This pinion carries a servo motor's torque down to the 80-tooth, module 2.5 wheel that turns a robot's waist, on an axis 130 mm from its own. Measured down from the motor's face, the shaft (35 mm, 10 mm key, M10 thread in its end) reaches 70 mm, a 75 x 95 x 10 ball bearing sits at 97 to 107 mm, a lip seal for a 70 mm shaft at 113 to 123 mm, and the wheel at 173 to 198 mm. Peak torque is 50 N m at up to 2,500 rpm in grease, the pinion must lift out upward with the motor through the fitted seal, and the yearly need is 60.

The centre distance sets the teeth: 2 x 130 / 2.5 − 80 = 24. Their tip circle is 65 mm, so they pass through the 70 mm seal when the motor is lifted.

At 50 N m the tooth force is 50 / 0.030 = 1,670 N. Over a 25 mm face that bends the root with about 80 MPa, easy for case-hardened 16MnCr5, whose hard skin also suits the seal's lip.

The piece is turned from bar, 194 mm long, and hobbed at its low end. The teeth are 30 mm wide, so they overlap the wheel at both sides. Above them come a 48 mm stem, a cone that opens the seal's lip, the 70 mm track and the 75 mm journal. An 80 mm collar stops the bearing.

A long M10 screw enters from below and draws the pinion onto the shaft; its head lies in an 18 mm bore, 60 mm deep. Bore, journal and track are ground after hardening.

The bore is blind and 64 mm deep. A 10 mm keyway that stopped 50 mm down it in solid metal would leave a slotting tool no room to run out, so the bore's last 14 mm are recessed to 44 mm across. That clears the keyway's corners, which lie on 42.8 mm, and leaves a 13 mm wall in the 70 mm hub; the grinding wheel runs out there too.

CAD program (FreeCAD, mm):

```python
"""Waist pinion. z = 0 is the lower end of its teeth, and Z points up to the motor, whose face is at z = 200.
TOWER_TOP, PINION_LOW and PINION_BEARING_Z are heights above a level 235 mm below that face."""

import math
import FreeCAD as App
import Part
from FreeCAD import Vector

CLEARANCE = {3: 3.4, 4: 4.5, 5: 5.5, 6: 6.6, 8: 9, 10: 11, 12: 13.5, 16: 17.5, 20: 22}
CAP_HEAD = {3: 5.5, 4: 7, 5: 8.5, 6: 10, 8: 13, 10: 16, 12: 18, 16: 24, 20: 30}
LEAD = 0.5  # lead-in chamfer
SEAL_CONE = (4.5, 6)  # a shaft enters its lip seal by a cone that is so much smaller across, and so long (DIN 3760)


def polar(r, angle, z):
    return Vector(r * math.cos(math.radians(angle)), r * math.sin(math.radians(angle)), z)


MOTOR_SHAFT, MOTOR_REACH, MOTOR_KEY = 35, 70, 10
MODULE = 2.5
PINION_TEETH = 24
BACKLASH = 0.1
TOWER_TOP = 235
PINION_LOW, PINION_FACE, PINION_STEM, PINION_HUB, PINION_LENGTH, PINION_SEAT = 35, 30, 48, 70, 194, 60
PINION_BEARING = (75, 95, 10)
PINION_BEARING_Z = 128
PINION_COLLAR = (80, 6)
PINION_SEAL = (70, 95, 10)
PINION_TIP = MODULE * (PINION_TEETH + 2)


def bar(x, y, z):
    """A block between two limits along each axis."""
    return Part.makeBox(x[1] - x[0], y[1] - y[0], z[1] - z[0], Vector(x[0], y[0], z[0]))


def eased(profile, smallest, size=LEAD):
    """The profile, given counter-clockwise, with its outer corners chamfered from the smallest diameter up."""
    points = []
    for a, b, c in zip(profile[-1:] + profile[:-1], profile, profile[1:] + profile[:1]):
        u, v = Vector(b[0] - a[0], b[1] - a[1], 0), Vector(c[0] - b[0], c[1] - b[1], 0)
        shortest = min(u.Length, v.Length)
        u.normalize()
        v.normalize()
        if 2 * b[0] >= smallest and u.cross(v).z > 0.9 and shortest > 2.5 * size:
            points += [(b[0] - u.x * size, b[1] - u.y * size), (b[0] + v.x * size, b[1] + v.y * size)]
        else:
            points.append(b)
    return points


def steps(outside, inside, smallest=1):
    """A stepped profile from (diameter, z0, z1) of each length outside and inside, all from the low end up."""
    out = [(d / 2, z) for d, *ends in outside for z in sorted(set(ends))]
    bore = [(d / 2, z) for d, *ends in inside for z in sorted(set(ends))]
    return eased(out + bore[::-1], smallest)


def round_piece(profile):
    points = [Vector(r, 0, z) for r, z in profile]
    face = Part.Face(Part.makePolygon(points + points[:1]))
    return face.revolve(Vector(0, 0, 0), Vector(0, 0, 1), 360)


def tooth_gaps(teeth, z0, z1):
    """The spaces between 20 degree involute teeth; a tooth stands on +X."""
    pitch = MODULE * teeth / 2
    base, root, tip = pitch * math.cos(math.radians(20)), pitch - 1.25 * MODULE, pitch + MODULE + 0.3
    involute = lambda r: math.tan(math.acos(base / r)) - math.acos(base / r)
    half = lambda r: math.degrees((math.pi * MODULE / 2 + BACKLASH) / (2 * pitch) - involute(pitch) + involute(max(r, base)))
    radii = [max(base, root) + (tip - max(base, root)) * k / 4 for k in range(5)]
    flanks = []
    for side in (-1, 1):
        curve = Part.BSplineCurve()
        curve.interpolate([polar(r, side * half(r), z0) for r in radii])
        flank = [curve.toShape()]
        if root < base:
            flank = [Part.makeLine(polar(root, side * half(base), z0), polar(base, side * half(base), z0))] + flank
        flanks.append(flank)
    bottom, top = [Part.makeLine(polar(r, -half(r), z0), polar(r, half(r), z0)) for r in (root, tip)]
    wire = Part.Wire([bottom] + flanks[1] + [top] + flanks[0][::-1])
    gap = Part.Face(wire).extrude(Vector(0, 0, z1 - z0))
    return [gap.rotated(Vector(0, 0, 0), Vector(0, 0, 1), 360 * (k + 0.5) / teeth) for k in range(teeth)]


PINION_FLOOR = TOWER_TOP - MOTOR_REACH - PINION_LOW
KEY_TOP = 3.3  # keyway to DIN 6885, beyond the bore
PINION_NECK_END, PINION_SHOULDER = PINION_FACE + 28, PINION_BEARING_Z + PINION_BEARING[2] - PINION_LOW
PINION_TRACK = (PINION_NECK_END + SEAL_CONE[1], PINION_SHOULDER - PINION_BEARING[2] - 2)
PINION_RECESS = (44, PINION_FLOOR, PINION_FLOOR + 14)  # slotting tool and grinding wheel run out here; the keyway's corners lie on 42.8
PINION_PROFILE = steps([(PINION_TIP, 0, PINION_FACE), (PINION_STEM, PINION_FACE, PINION_NECK_END), (PINION_SEAL[0] - SEAL_CONE[0], PINION_NECK_END, PINION_NECK_END),
                        (PINION_SEAL[0], *PINION_TRACK), (PINION_BEARING[0], PINION_TRACK[1], PINION_SHOULDER), (PINION_COLLAR[0], PINION_SHOULDER, PINION_SHOULDER + PINION_COLLAR[1]),
                        (PINION_HUB, PINION_SHOULDER + PINION_COLLAR[1], PINION_LENGTH)],
                       [(CAP_HEAD[10] + 2, 0, PINION_SEAT), (CLEARANCE[10], PINION_SEAT, PINION_FLOOR), PINION_RECESS, (MOTOR_SHAFT, PINION_RECESS[2], PINION_LENGTH)], smallest=MOTOR_SHAFT)
PINION_KEYWAY = (PINION_RECESS[2] - 1, PINION_LENGTH)  # it opens into the recess


def make_waist_pinion():
    pinion = round_piece(PINION_PROFILE)
    pinion = pinion.cut(tooth_gaps(PINION_TEETH, -1, PINION_FACE + 1))
    pinion = pinion.cut(bar((0, MOTOR_SHAFT / 2 + KEY_TOP), (-MOTOR_KEY / 2, MOTOR_KEY / 2), PINION_KEYWAY))
    return pinion.removeSplitter()


result = make_waist_pinion()
Part.show(result)
```
